This cover closes the underside of a cleanroom robot's base and also anchors the cable harness inside it. The robot stands on a flat steel bedplate.

Measured from the base's vertical axis and from the bedplate:
- The base's ring face looks down, 10 mm above the bedplate. Its opening is 160 mm across, inside a recess of 183 mm.
- Eight M4 threads go through that face into the base, on a 171 mm circle, the first 22.5° from the front.
- A rubber gasket, 0.8 mm thick when squeezed, lies between.
- Two posts with M4 threads in their ends stand on the cover's inner face, 48 mm behind the axis and 33 mm to each side. They carry the harness, whose pull is taken as 50 N.
- Nothing, screw heads included, may touch the bedplate.
- The harness carries motor cores, fed by inverters from a 320 V DC link, so the cover must be earthed to the base through its screws.
- IP54, wiped with alcohol; 400 a year.

With so little height under the ring face, the cover has to be flat sheet. I use 2 mm 5052-H32 aluminium, which resists cleaning fluids, and paint it. The seats of the eight ring screws stay bare, since the gasket insulates the cover and only these screws earth it. So do the seats of the two screws that hold the posts, or paint could cut the harness anchor off from earth. Gasket, sheet and 2.2 mm button heads take 0.8 + 2 + 2.2 = 5 mm, so 5 mm stays free above the bedplate.

The disc is 181 mm across, 1 mm clear of the recess all round. Ten plain 4.5 mm holes do all the fastening: eight on the 171 mm circle, and two for screws that enter the harness posts from below. The posts need no welding or inserts, and the harness anchor is put together on the bench before the base is closed. The post holes lie inside the gasket, so sealant goes under the posts' feet. The eight ring screws, whose threads open into the base, are set with a threadlocker that also seals.

A laser cuts the outline and all the holes in one program, without a tool to pay for at 400 a year. Tumbling then takes off the burr, which would otherwise cut the gasket.

The model, in CadQuery:

```python
"""Bottom plate, centred on the base's axis with x forward. z = 0 is its inner face, 9.2 mm above the bedplate, and z points down."""

import cadquery as cq

CLEARANCE = {3: 3.4, 4: 4.5, 5: 5.5, 6: 6.6, 8: 9, 10: 11}
BOTTOM_D = 181
BOTTOM_THICK = 2
TIE_SPAN = 66
TIE_FEET = [(-48, TIE_SPAN / 2), (-48, -TIE_SPAN / 2)]

plate = (
    cq.Workplane("XY")
    .circle(BOTTOM_D / 2)
    .polarArray(171 / 2, 22.5, 360, 8)
    .circle(CLEARANCE[4] / 2)
    .pushPoints(TIE_FEET)
    .circle(CLEARANCE[4] / 2)
    .extrude(BOTTOM_THICK)
)

result = plate
```
